A small motor stands upright in the floor of a sealed hull and drives a propeller in the water below. Your part holds it there and keeps the water out.

Measure z up from the motor's lower face, on the shaft's axis. The motor is 6.0 across and 14 long, with a 0.8 mm shaft pointing down. Two lip seals are threaded on the shaft below the motor, each 1.2 high and 4.3 across when free; they need a squeeze on their rims and must be centred on the shaft. The hull has a hole of 8.5 mm, and a flat pad of about 11.8 mm round it, facing down at z -1.7. The propeller's hub begins at z -3.9.

Outside there is fresh water at up to 15 kPa; thrust is 33 mN either way and the stalled torque 0.46 mN m. The joint is never opened again. We build 100,000 craft a year with one each.

Since the joint is permanent, the cup is bonded into the hull and the motor into the cup. ABS bonds well and moulds cheaply in a two-plate tool.

The flange, 11.4 mm across and 1 mm thick, sits under the pad. Water pressure pushes it home, with 57 mm² x 0.0147 = 0.8 N. The body fits the 8.5 mm hole with 0.03 mm of gap at the flange and narrows upward.

It holds the lower 7 mm of the motor. The seat has 0.04 mm of play a side for the adhesive, and three crush ribs grip the can by 0.02 mm, so that the shaft runs central in the seals. Below, a 4.0 mm pocket, 2.4 mm deep with a lead-in, squeezes each seal's rim by 0.15 mm a side. The motor's face closes it. A floor of 1 mm with a 1.1 mm hole ends at z -3.4, which leaves 0.5 mm to the hub.

CAD program (build123d, mm):

```python
"""Dive cup."""

import math
from build123d import *

BORE_DRAFT = 0.6
PAD_Z = -20.9
CUP_D = 8.4
MOTOR_D = 6
MOTOR_LENGTH = 14
SEALS = 2
SEAL_D = 4
SEAL_H = 1.2
GLAND = SEALS * SEAL_H + 1  # from the motor's face to the water
DIVE_MOTOR_FACE = -19.2


def tan(degrees):
    return math.tan(math.radians(degrees))


def outline(*points):
    """A closed sketch through the points; a third number rounds that corner."""
    if sum(a[0] * b[1] - b[0] * a[1] for a, b in zip(points, points[1:] + points[:1])) < 0:
        points = points[::-1]
    with BuildSketch() as sketch:
        Polygon(*[p[:2] for p in points], align=None)
        for p in points:
            if len(p) > 2:
                fillet(sketch.vertices().sort_by_distance((p[0], p[1], 0))[0], p[2])
    return sketch.sketch


def upright(*points):
    """An outline of (radius, z) revolved about Z."""
    with BuildPart() as part:
        revolve(Plane.XZ * outline(*points), Axis.Z)
    return part.part


def raised(sketch, start, end, draft=0, plane=Plane.XY):
    """The sketch extruded from one level of the plane to another, narrowing by the draft."""
    face = plane.offset(start) * sketch.face()
    with BuildPart() as part:
        extrude(face if end > start else -face, abs(end - start), taper=draft)
    return part.part


def motor_pocket(depth):
    """From the motor's face at z = 0: the seat that its can is bonded into, the seals' pocket with its lead-in, and the shaft hole."""
    seat, seal, floor = MOTOR_D / 2 + 0.04, SEAL_D / 2, -SEALS * SEAL_H
    rib = raised(outline((MOTOR_D / 2 - 0.02, 0), (MOTOR_D / 2 - 0.02, depth / 2), (seat + 0.3, depth / 2 + 1.5), (seat + 0.3, 0)), -0.3, 0.3, plane=Plane.XZ)
    with BuildPart() as pocket:
        add(upright((0, depth), (seat + 0.36, depth), (seat + (depth - 0.3) * tan(BORE_DRAFT), depth - 0.3), (seat, 0), (seal + 0.25, 0), (seal, -0.45), (seal, floor), (0.55, floor), (0.55, -GLAND - 1), (0, -GLAND - 1)))
        add([Rot(0, 0, turn) * rib for turn in (0, 120, 240)], mode=Mode.SUBTRACT)  # three crush ribs centre the can on the seals
    return pocket.part


top = MOTOR_LENGTH / 2
flange, bottom = PAD_Z - DIVE_MOTOR_FACE, -GLAND
with BuildPart() as cup:
    add(upright((0, bottom), (3.2, bottom), (4, flange - 1.1), (CUP_D / 2 + 1.5, flange - 1), (CUP_D / 2 + 1.45, flange), (CUP_D / 2 + 0.02, flange), (CUP_D / 2 - 0.1, top - 0.3), (CUP_D / 2 - 0.3, top), (0, top)))
    add(motor_pocket(top), mode=Mode.SUBTRACT)

result = cup.part
```
